Rotor arms on our hoverbike are box tubes, 40 high and 25 wide outside, 36 by 21 inside. A straight carbon rod of 6 mm diameter runs fore and aft through the arm tips to keep them from shaking. This part closes the open end of an arm and holds the rod there.

Taking the tube's end face and centre line as datum, the rod crosses 12 mm inboard and 7 mm below centre, through 6.2 mm holes in both flanks. Further in, an upright sleeve of 8 mm diameter for a motor bolt crosses the tube, its axis 27.5 mm from the end face. Expect about 20 N along the rod, from a motor's 9 N m torque, with constant vibration. The same part should serve left and right arms. Sixteen a year, indoors.

Sixteen pieces a year don't justify a mould, so the plug is printed in PA12 powder, which needs no supports for the cross bore.

Its body is 35.5 × 20.5 mm, 0.25 smaller than the tube on every side, to leave room for glue. It goes 22 mm deep, which stops it 1.5 short of the motor bolt's sleeve. That puts 6.9 mm of nylon behind the rod's bore and 8.9 in front of it. The bore is 6.2 mm, in line with the tube's holes, and gives the rod a bonded length of 20.5 mm. Over that area 20 N is about 0.05 MPa.

The bore runs straight through, so turning the plug half round the upright axis changes nothing, and one shape fits both sides. A 3 mm head covers the tube's cut edge, with a 1 mm chamfer outside. The inner end has a 0.8 mm chamfer to start it in the tube.

The model, in build123d:

```python
"""Side plug."""

from build123d import *

TUBE_H, TUBE_W, CORNER = 40, 25, 2
WALL = 2
STAY_HOLE = 6.2
SIDE_STAY = (12, -7)  # from the arm's end, above its centre
PLUG_HEAD = 3
PLUG_DEEP = 22
PLUG_PLAY = 0.25
UP = Vector(0, 0, 1)
BASE = (Align.CENTER, Align.CENTER, Align.MIN)


def facing(at, way, x_way=None):
    """The place at a point, with its z along way."""
    return Location(Plane(origin=at, x_dir=x_way, z_dir=way))


def drill(holes):
    """Cuts (point on the face, way in, diameter, depth) out of the part that is being built."""
    for d, depth in sorted({hole[2:] for hole in holes}):
        with Locations(*[facing(at, way) for at, way, *size in holes if size == [d, depth]]):
            Cylinder(d / 2, depth, align=BASE, mode=Mode.SUBTRACT)


out = (0, 1, 0)
bores = [((TUBE_W, -SIDE_STAY[0], SIDE_STAY[1]), (-1, 0, 0), 2 * TUBE_W)]
side = 1

end = Plane((0, 0, 0), x_dir=UP, z_dir=out)
with BuildPart() as plug:
    with BuildSketch(end):
        RectangleRounded(TUBE_H, TUBE_W, CORNER)
    extrude(amount=PLUG_HEAD)
    chamfer(plug.faces().sort_by(Axis((0, 0, 0), out))[-1].edges(), 1)
    with BuildSketch(end):
        RectangleRounded(TUBE_H - 2 * (WALL + PLUG_PLAY), TUBE_W - 2 * (WALL + PLUG_PLAY), 1.5)
    extrude(amount=-PLUG_DEEP)
    chamfer(plug.faces().sort_by(Axis((0, 0, 0), out))[0].edges(), 0.8)
    drill([(tuple(at), tuple(way), STAY_HOLE, length) for at, way, length in bores])
    if side < 0:
        mirror(about=Plane.XZ, mode=Mode.REPLACE)

result = plug.part
```
